- Datum: x from middle, z from bench.
- Bulkhead behind a cabinet's door and control panel, 436 wide, z 29 to 759. Joined for good to plinth and deck; 4 mm pins set the deck at x ±190, z 363.
- Holds a 3.5 kg quartz barrel, axis z 560, inserted from the front: 272 mm collar in 2.4 mm pads; 21 mm wide tubes reach 168 below and 145.5 above. Six 7.1 mm standoffs, radius 146, every 60° from horizontal.
- RF contact fingers touch a square of half side 178 round the axis.
- Cover screws M4, 17 behind the face: z 48, 279, 510, 741; x 0, ±190.
- Hinge and earth screws M4: x −203, z 399, 420, 500, 659, 680.
- Strike M4: x 198, z 574, 587. Hook, 8 thick, above it: z 597 to 620.
- Switch 16 × 12: x 196, z 420.
- Panel screws M4: x 0, ±180, z 44, 334.5; wires within x ±196, z 95 to 305.
- Indoors; 100 yearly.

The barrel decides the main opening. A plain hole that passed the tubes would need a radius of 168 and would swallow the standoffs at 146. I cut a keyhole instead: 276 mm for the collar, with a 26 mm slot from z 389 to 709. The round edge meets the pads and so centres the barrel.

The fingers need metal that conducts and does not rust without paint. So the sheet is 2 mm galvanised steel, powder-coated except for the earth contacts and a 12 mm band under the fingers. The slot's lower end stops just short of that band.

Flanges of 27 mm on all four sides stiffen the sheet and take the cover nuts. Apart from the standoffs, threads are clinch nuts in 5.4 mm holes. Below the deck a 400 × 262 window passes the panel's wires and tubes and leaves a border for its screws. The hook gets an 11 × 28 slot. Everything is laser-cut flat, then folded and spot-welded to plinth and deck.

The model, in FreeCAD:

```python
"""Front frame. The chamber slides in and out through a keyhole, which also centres it.

The origin lies on the front face, 394 above the bench; y points up and z toward the door.
"""

from math import cos, radians, sin
import FreeCAD as App
import Part
from FreeCAD import Vector

WIDTH = 438
HEIGHT = 760
FRAME_T = 2
PAN_T = 1.5
COVER_T = 1
M4_CLEAR = 4.5
M4_CLINCH = 5.4
PLINTH_Z = 29
FRAME_FLANGE = 27
COVER_EDGE = 17
FRAME_W, FRAME_TOP = WIDTH - 2 * COVER_T, HEIGHT - COVER_T
FRAME_Z = (PLINTH_Z + FRAME_TOP) / 2
SIDE_SCREW_Z = [48 + 231 * i for i in range(4)]
TOP_SCREW_X = (-190, 0, 190)
DECK_Z = 375
PILOT_D, PILOT_X, PILOT_Z = 4, (-190, 190), DECK_Z - 12  # pins through these holes set the deck in the frame for welding
RIB_HOLE = 13
RIB_SCREW_X = (-180, 0, 180)
PANEL_Z, PANEL_H = 189.25, 319.5
PANEL_RIB_Z = [PANEL_Z + s * (PANEL_H / 2 - PAN_T) for s in (-1, 1)]
DOOR_Z = 560
HINGE_X = -225
HINGE_Z = (430, 690)
LEAF_X = 22
LEAF_HOLES = (10, 31)
BRAID_Z = {1: 620, -1: 500}  # the earth braid's screws in door and frame
HANDLE_X = 198
PIVOT_Z = 604
STRIKE_SCREW_Z = (574, 587)
DOOR_SWITCH_AT = (196, 420)
SWITCH = (16, 12)
AXIS_Z = DOOR_Z
HEADER_R = 135
STUB_END_Z = 392
COLLAR_D = 272
CLAMP_R = 146
STANDOFF_D = 7.1


def polar(r, angle):
    return r * cos(radians(angle)), r * sin(radians(angle))


def rib_screws(rib_z):
    return [(x, z) for x in RIB_SCREW_X for z in (rib_z[0] + RIB_HOLE, rib_z[1] - RIB_HOLE)]


def leaf_screws(way):
    return [(HINGE_X + LEAF_X, z + way * h) for z in HINGE_Z for h in LEAF_HOLES]


def hinge_side_screws(way):
    """The leaves' screws and the earth braid's, in the door (1) or the frame (-1)."""
    return leaf_screws(way) + [(HINGE_X + LEAF_X, BRAID_Z[way])]


CLAMP_ANGLES = range(0, 360, 60)
CLAMP_SCREWS = [polar(CLAMP_R, a) for a in CLAMP_ANGLES]


def cut_out(size, r, at, depth=5):
    """Cutter for a window with rounded corners, placed by its height in the machine."""
    w, h = size
    corner = Vector(at[0] - w / 2, at[1] - FRAME_Z - h / 2, -depth)
    box = Part.makeBox(w, h, 2 * depth, corner)
    return box.makeFillet(r, [e for e in box.Edges if e.BoundBox.ZLength > depth])


def holes(points, d, depth=5):
    """Cutters for round holes, placed by their height in the machine."""
    return [Part.makeCylinder(d / 2, 2 * depth, Vector(x, z - FRAME_Z, -depth)) for x, z in points]


def rounded_block(across, length, h, r):
    """Block along y, standing on z = 0, with its two long top edges rounded."""
    box = Part.makeBox(across, length, h, Vector(-across / 2, -length / 2, 0))
    edges = [e for e in box.Edges if e.BoundBox.YLength > length / 2 and e.BoundBox.ZMin > h / 2]
    return box.makeFillet(r, edges)


def folded(across, length, h, t):
    """Sheet along y, folded on an inside radius of t, its outer face on z = 0."""
    inside = rounded_block(across - 2 * t, length, h - t, t)
    return rounded_block(across, length, h, 2 * t).cut(inside).translated(Vector(0, 0, -h))


def pan(w, d, h, t):
    """A folded tray, its outer face on z = 0 and four flanges toward -z."""
    ends = folded(d, w - 4 * t, h, t).rotated(Vector(0, 0, 0), Vector(0, 0, 1), 90)
    return folded(w, d - 4 * t, h, t).fuse(ends).removeSplitter()


def frame():
    """A tray with holes in its flanges for the covers' clinch nuts, and the deck's pilot holes."""
    side_holes = [
        Part.makeCylinder(
            M4_CLINCH / 2, 2 * FRAME_W, Vector(-FRAME_W, z - FRAME_Z, -COVER_EDGE), Vector(1, 0, 0)
        )
        for z in SIDE_SCREW_Z
    ]
    top_holes = [
        Part.makeCylinder(
            M4_CLINCH / 2, 10, Vector(x, FRAME_TOP - FRAME_Z - 5, -COVER_EDGE), Vector(0, 1, 0)
        )
        for x in TOP_SCREW_X
    ]
    pilot_holes = holes([(x, PILOT_Z) for x in PILOT_X], PILOT_D)
    return pan(FRAME_W, FRAME_TOP - PLINTH_Z, FRAME_FLANGE, FRAME_T).cut(
        side_holes + top_holes + pilot_holes
    )


top, bottom = AXIS_Z + HEADER_R + 14, STUB_END_Z - 3
result = (
    frame()
    .cut(holes([(0, AXIS_Z)], COLLAR_D + 4))
    .cut(cut_out((26, top - bottom), 5, (0, (top + bottom) / 2)))
    .cut(holes([(x, AXIS_Z + z) for x, z in CLAMP_SCREWS], STANDOFF_D))
    .cut(cut_out((400, 262), 10, (0, PANEL_Z)))
    .cut(cut_out((11, 28), 2, (HANDLE_X, PIVOT_Z + 5)))
    .cut(cut_out(SWITCH, 0.3, DOOR_SWITCH_AT))
    .cut(holes(rib_screws(PANEL_RIB_Z), M4_CLEAR))
    .cut(holes(hinge_side_screws(-1) + [(HANDLE_X, z) for z in STRIKE_SCREW_Z], M4_CLINCH))
    .removeSplitter()
)
Part.show(result)
```
